Two jaws centre a paper cup on its carrier. This is the driven one; it turns the other through teeth. The datum is the motor's shaft, x to the right, y to the back, with the jaws shut.

- Shaft: 6 mm with a flat, 5.5 across, facing +x. It stands 14 mm out of the motor's face; the flat is the last 11 mm.
- Cup: axis at (-18, -70). Its radius grows from 36.7 to 37.7 mm between 5 and 11 mm above the motor's face, the height both jaws share.
- Other jaw: axis at x -36, 18 teeth of module 2, 20 degrees, with a tooth on the line of centres.

The jaw opens by 25 degrees, anticlockwise from above. The other jaw has the end stops, so up to 1.5 N m can pass through the teeth. Sticky drips, frequent wiping; 200 a year.

The teeth take the whole motor torque at each stop: 1.5 N m / 18 mm = 83 N. In 6 mm of stainless 304 that is about 83 / (6 x 2 x 0.3) = 23 MPa at the root, so they can be laser-cut with the rest of the outline. A backlash allowance keeps them from binding when sticky.

Only six tooth gaps are cut, on the side that faces the other jaw; 25 degrees of swing need no more. The arm runs forward to a curved pad, 9 mm wide, that spans 95 degrees of the cup. Its radius of 37.76 mm fits the cup at the jaw's upper face, so it centres the paper without crushing it.

The bore is a D with 0.2 mm of play. An M3 set screw, tapped from the edge, bears on the flat, and a 7 mm notch in the rim lets the key reach it.

The part in build123d (millimetres):

```python
"""Right jaw; z = 0 is its underside, 5 mm above the motor's face."""

import math
from build123d import *

X, Y, Z = Vector(1, 0, 0), Vector(0, 1, 0), Vector(0, 0, 1)
DOWN = (Align.CENTER, Align.CENTER, Align.MAX)
CUT = Mode.SUBTRACT


def at(point, way=Z, x_dir=None):
    """A place whose z points along way."""
    return Plane(origin=point, x_dir=x_dir or (Y if abs(way.X) > 0.9 else X), z_dir=way).location


DC_SHAFT = 6  # output shaft's diameter
DC_FLAT = 5.5  # shaft across its flat
CUP_TOP = 40
CUP_BASE = 31
CUP_H = 58
CUP_BEAD = 3
BLOCK_H = 30
JAW_Y, JAW_MODULE, JAW_TEETH, JAW_T, PALM_T = 70, 2, 18, 6, 4
JAW_X, JAW_Z = JAW_MODULE * JAW_TEETH / 2, BLOCK_H + PALM_T + 1


def holes(places, d, depth=20):
    """Holes down from screw seats."""
    with Locations(*places):
        Cylinder(d / 2, depth, align=DOWN, mode=CUT)


def rounded(size, r, middle=(0, 0)):
    with BuildSketch() as outline:
        with Locations(middle):
            RectangleRounded(*size, r)
    return outline.sketch


def tooth_gaps(module, teeth, angles, backlash):
    """The gaps of a 20 degree involute wheel, centred on the given angles."""
    r = module * teeth / 2
    base, root = r * math.cos(math.radians(20)), r - 1.25 * module
    involute = lambda radius: math.tan(a := math.acos(min(base / radius, 1))) - a
    half = lambda radius: (math.pi * module + 2 * backlash) / (4 * r) - involute(r) + involute(radius)
    spot = lambda radius, side: (radius * math.cos(half(radius)), side * radius * math.sin(half(radius)))
    radii = (base, r + 0.2 * module, r + 1.2 * module)
    with BuildSketch() as gap:
        with BuildLine():
            for side in (-1, 1):
                ThreePointArc(*[spot(radius, side) for radius in radii])
            Polyline(spot(base, -1), spot(root, -1), spot(root, 1), spot(base, 1))
            Line(spot(radii[-1], -1), spot(radii[-1], 1))
        make_face()
    return [gap.sketch.rotate(Axis.Z, angle) for angle in angles]


JAW_NOTCH = at((10, 0, JAW_T / 2), X)


def jaw_outline(gaps):
    grip = CUP_BASE + (CUP_TOP - CUP_BASE) * (JAW_Z + JAW_T) / (CUP_H - CUP_BEAD) + 0.05
    with BuildSketch() as outline:
        Circle(JAW_X + JAW_MODULE)
        Polygon((-4, -15), (0, -34), (24, -58), (18, -5), align=None)
        with Locations((-JAW_X, -JAW_Y)):
            SlotArc(CenterArc((0, 0), grip + 4.5, -35, 95, mode=Mode.PRIVATE), 9)
            Circle(grip, mode=CUT)
        add(tooth_gaps(JAW_MODULE, JAW_TEETH, gaps, 0.25), mode=CUT)
    return outline.sketch


def d_shaft(d, across):
    with BuildSketch() as outline:
        Circle(d / 2)
        with Locations((across, 0)):
            Rectangle(d, d, mode=CUT)
    return outline.sketch


with BuildPart() as jaw:
    extrude(jaw_outline(range(120, 221, 20)), JAW_T, dir=Z)
    extrude(d_shaft(DC_SHAFT + 0.2, DC_FLAT + 0.2), JAW_T, mode=CUT)
    extrude(rounded((20, 7), 1, (JAW_NOTCH.position.X + 10, 0)), JAW_T, mode=CUT)  # lets the key reach the set screw
    holes([JAW_NOTCH], 3, JAW_NOTCH.position.X)

result = jaw.part
```
